An oscillating blade needs a hollow spindle that steers it while its rod strokes inside. Heights are from the lower face of the lower bearing.

- Two bearings, bore 20 mm, 60 mm overall, held by an M20x1 lock nut 9 mm high.
- A pulley, bore 15 mm, from 78 to 98, fixed by a set screw at 94. Torque 2.5 N m rated, 5.7 N m at peak.
- The 6 mm rod runs in a bush 6 x 9 x 10 at the top. Its holder, 10 mm across, runs in a bush 10 x 16 x 8 at the bottom end, 50 below.
- A 3 mm cross pin in the holder, 37 below, strokes 1.6 mm and must take the torque. It is pressed in from one side with the tube in place, so the holder needs backing.
- A presser foot slides 22 mm on the outside. The end of its M4 screw, 42 below when down, must guide it and stop it.

60 a year.

Everything here is coaxial, so I turn it from both ends in 303 stainless, which cuts cleanly and needs no plating where the foot slides. The nose is 26 mm across for the foot and forms the shoulder for the lower bearing. Above it come the 20 mm journals, the M20x1 thread and a 14.97 mm seat for the pulley, with a flat for its screw. Even there the peak of 5.7 N m gives only about 10 MPa.

Three slots do the rest. The pin's slot is 3.05 mm wide and 8 mm long, which leaves 1.7 mm at each end of the stroke. Opposite lies a window 2.7 mm wide. A forked anvil reaches through it to back the holder, but the 3 mm pin can't escape that way. A shallow groove, 26 x 4.2 mm, guides the foot's screw and stops it after 22 mm.

The pin's slot is soft steel under a hard, fast pin, so its wear must be watched.

The model, in FreeCAD:

```python
"""Steering tube, upright about z. The lower face of the lower bearing, from which the brief measures, is at z = 58."""

import FreeCAD as App
import Part
from FreeCAD import Vector

EDGE = 0.4
FIT = 0.01
B6004 = (20, 42, 12)
SPINDLE_JOURNAL = B6004[0] + FIT
BLOCK_Z = (58, 125)
SPINDLE_SEAT = 60
CASE_H = 37
CASE_ROOF = 6
STEER_PULLEY_Z, STEER_SET_Z = 136, 152
CASE_TOP = BLOCK_Z[1] + CASE_H
ROD_D = 6
DRIVE_PIN_Z = 21
FOOT_SCREW_Z = 16
FOOT_TRAVEL = 22


def block(x, y, z):
    return Part.makeBox(x[1] - x[0], y[1] - y[0], z[1] - z[0], Vector(x[0], y[0], z[0]))


def slot(length, width, y, z, depth):
    """A slot along z, centred on x = 0, from y over depth along y."""
    r, s = width / 2, (length - width) / 2
    a, b = Vector(-r, y, z - s), Vector(-r, y, z + s)
    c, d = Vector(r, y, z + s), Vector(r, y, z - s)
    wire = Part.Wire([
        Part.LineSegment(a, b).toShape(),
        Part.Arc(b, Vector(0, y, z + s + r), c).toShape(),
        Part.LineSegment(c, d).toShape(),
        Part.Arc(d, Vector(0, y, z - s - r), a).toShape(),
    ])
    return Part.Face(wire).extrude(Vector(0, depth, 0))


def profile(start, outside, inside):
    """A turned section from steps (diameter, up to z), or (diameter, z, diameter there) for a taper; outer corners are broken."""
    def wall(steps):
        points, z = [], start
        for d, end, *taper in steps:
            points += [(d / 2, z), ((taper or [d])[0] / 2, end)]
            z = end
        return points
    corners = wall(outside) + wall(inside)[::-1]
    corners = [p for p, q in zip(corners, corners[-1:] + corners) if p != q]
    points = []
    for a, b, c in zip(corners[-1:] + corners, corners, corners[1:] + corners[:1]):
        corner = Vector(b[0], b[1], 0)
        u = corner - Vector(a[0], a[1], 0)
        v = Vector(c[0], c[1], 0) - corner
        cut = min(EDGE, u.Length / 3, v.Length / 3)
        u.normalize()
        v.normalize()
        sharp = u.cross(v).z > 0.99 and b[0] > 0
        points += [corner - u * cut, corner + v * cut] if sharp else [corner]
    return [(round(p.x, 3), round(p.y, 3)) for p in points]


def lathed(section):
    points = [Vector(r, 0, z) for r, z in section]
    face = Part.Face(Part.makePolygon(points + points[:1]))
    return face.revolve(Vector(0, 0, 0), Vector(0, 0, 1), 360)


TUBE_THREAD = (BLOCK_Z[0] + SPINDLE_SEAT - 1, BLOCK_Z[0] + SPINDLE_SEAT + 11)  # M20x1 for the KMK 4 lock nut
TUBE_Z = (8, CASE_TOP - CASE_ROOF)
BUSH, NOSE_BUSH = (ROD_D, 9, 10), (10, 16, 8)  # ISO 2795: bore, outside, length
BUSH_Z = TUBE_Z[1] - BUSH[2]
ROD_WAY, TUBE_ROOM, PIN_SLOT, TUBE_FLAT = 7, (13, 118), (8, 3.05), (7, STEER_SET_Z - 4)
PIN_WINDOW = (8, 2.7)  # behind the drive pin, and too narrow for it: a forked anvil backs the holder as the pin is pressed in, and a drift drives it out
GUIDE_SLOT = (4.2, 10.5)


def journal(thread):
    """A spindle's bearing seats, and the thread above them."""
    return [(SPINDLE_JOURNAL, thread[0] - 1), (SPINDLE_JOURNAL, thread[0], B6004[0]), (B6004[0], thread[1])]


STEERING_TUBE = profile(TUBE_Z[0], [(26, BLOCK_Z[0]), *journal(TUBE_THREAD), (18, STEER_PULLEY_Z), (14.97, TUBE_Z[1])],
                        [(NOSE_BUSH[1], TUBE_Z[0] + NOSE_BUSH[2]), TUBE_ROOM, (TUBE_ROOM[0], TUBE_ROOM[1] + 1.8, ROD_WAY), (ROD_WAY, BUSH_Z), (BUSH[1], TUBE_Z[1])])

part = lathed(STEERING_TUBE)
# the rod's drive pin strokes here, well clear of both ends
part = part.cut(slot(*PIN_SLOT, 13, DRIVE_PIN_Z, -8))
# the foot's screw slides here
part = part.cut(slot(FOOT_TRAVEL + 4, GUIDE_SLOT[0], -GUIDE_SLOT[1], FOOT_SCREW_Z + FOOT_TRAVEL / 2, -4))
part = part.cut(slot(*PIN_WINDOW, -GUIDE_SLOT[1], DRIVE_PIN_Z, GUIDE_SLOT[1]))
part = part.cut(block((TUBE_FLAT[0], 9), (-6, 6), (TUBE_FLAT[1], CASE_TOP)))  # flat for the pulley's set screw

result = part
Part.show(result)
```
